Each flow meter has two field coils of 600 turns of 0.25 mm enamelled wire, so 4,000 formers are needed a year. The former carries the winding and its two solder pins.

Datum: the pole shoe's face, on the core's axis.
- The core is 8 mm across. The yoke lies across its end at 11 mm; it is 16 mm wide and, with its overlap, 3 mm thick.
- A sheet-metal shield surrounds the coil, with inner faces 14.5 mm either side of the axis and its roof at 14 mm. The yoke's uprights stand at least 13.5 mm from the axis on the other two sides.
- The pins are 1 mm thick and 8 mm long, one for the start of the wire and one for its finish. Leads are soldered to them.
- The coil must not turn on its core.
- Copper temperature up to 95 °C.

The winding sets the size. 600 turns hold 29.5 mm² of copper. A barrel 10.2 mm across and 8.7 mm between flanges, wound to 21 mm, offers 47 mm², a fill of 0.63 that a machine can wind. The 22 mm flanges stand 0.5 mm above the wire.

Glass-filled PA6 stands the coil's heat and a quick soldering of the pins. The walls are 1 mm, with slight taper in the bore and on the flanges for the mould and 0.5 mm radii at the barrel's ends. At 10.7 mm long, the bobbin has 0.3 mm of play, so the yoke clamps the core and not the plastic.

A terminal block rises from the outer flange beside the yoke. It starts 0.3 mm from the yoke's edge, which stops the coil from turning, and ends 0.5 mm short of the shield. Its two holes are 0.9 mm wide and 3 mm deep, a press fit for the pins.

A 1 mm slot in that flange leads the start wire out clear of the layers above it.

The part in build123d (millimetres):

```python
"""Bobbin. The origin is on the core's axis at the middle of the bobbin's length, 5.35 above the pole shoe's face; +Z points to the yoke."""

from build123d import *

PLAY, MOULD_PLAY = 0.1, 0.3  # the pins' press fit on the diameter, also the slot's gap from the root radius; the play along the core, also the gap beside the yoke
ROOT_R = 0.5
CORE_L = 11
BOBBIN_D = 22
BOBBIN_WALL = 1
BARREL_D = 10.2
BLOCK_X, BLOCK_W, BLOCK_T, START_SLOT = 14, 7, 3.2, 1  # terminal block on the outer flange
TAG_D = 1
TAG_IN = 3
TAG_XS = (10, 12.5)
BOBBIN_L = CORE_L - MOULD_PLAY
TAG_Z = BOBBIN_L / 2 - BOBBIN_WALL + BLOCK_T / 2
YOKE_W = 16
UP = (Align.CENTER, Align.CENTER, Align.MIN)


def half_section(*points):
    """A face of (radius, z) points, to revolve about z."""
    with BuildSketch(Plane.XZ) as section:
        Polygon(*points, align=None)
    return section.sketch


TAGS = [Plane((x, BLOCK_W / 2 - TAG_IN, TAG_Z), z_dir=(0, 1, 0)).location for x in TAG_XS]

bore, barrel, rim, wall, half = BARREL_D / 2 - BOBBIN_WALL, BARREL_D / 2, BOBBIN_D / 2, BOBBIN_WALL, BOBBIN_L / 2
with BuildPart() as bobbin:
    revolve(half_section((bore, 0), (barrel, 0), (barrel, half - wall), (rim, half - wall + 0.1), (rim, half), (bore + 0.1, half)), Axis.Z)
    fillet(bobbin.edges().filter_by(GeomType.CIRCLE).group_by(Axis.Z)[1], ROOT_R)
    mirror(about=Plane.XY)
    block_from = YOKE_W / 2 + MOULD_PLAY  # the yoke's edge clocks the block
    with Locations((block_from, 0, TAG_Z)):
        Box(BLOCK_X - block_from, BLOCK_W, BLOCK_T, align=(Align.MIN, Align.CENTER, Align.CENTER))
    with Locations(*TAGS):
        Cylinder((TAG_D - PLAY) / 2, TAG_IN, align=UP, mode=Mode.SUBTRACT)
    with Locations((barrel + ROOT_R + PLAY, 0, half)):  # the start wire leaves by this slot, clear of the layers
        Box(START_SLOT, rim, 2 * wall, align=(Align.MIN, Align.MIN, Align.MAX), mode=Mode.SUBTRACT)

result = bobbin.part
```
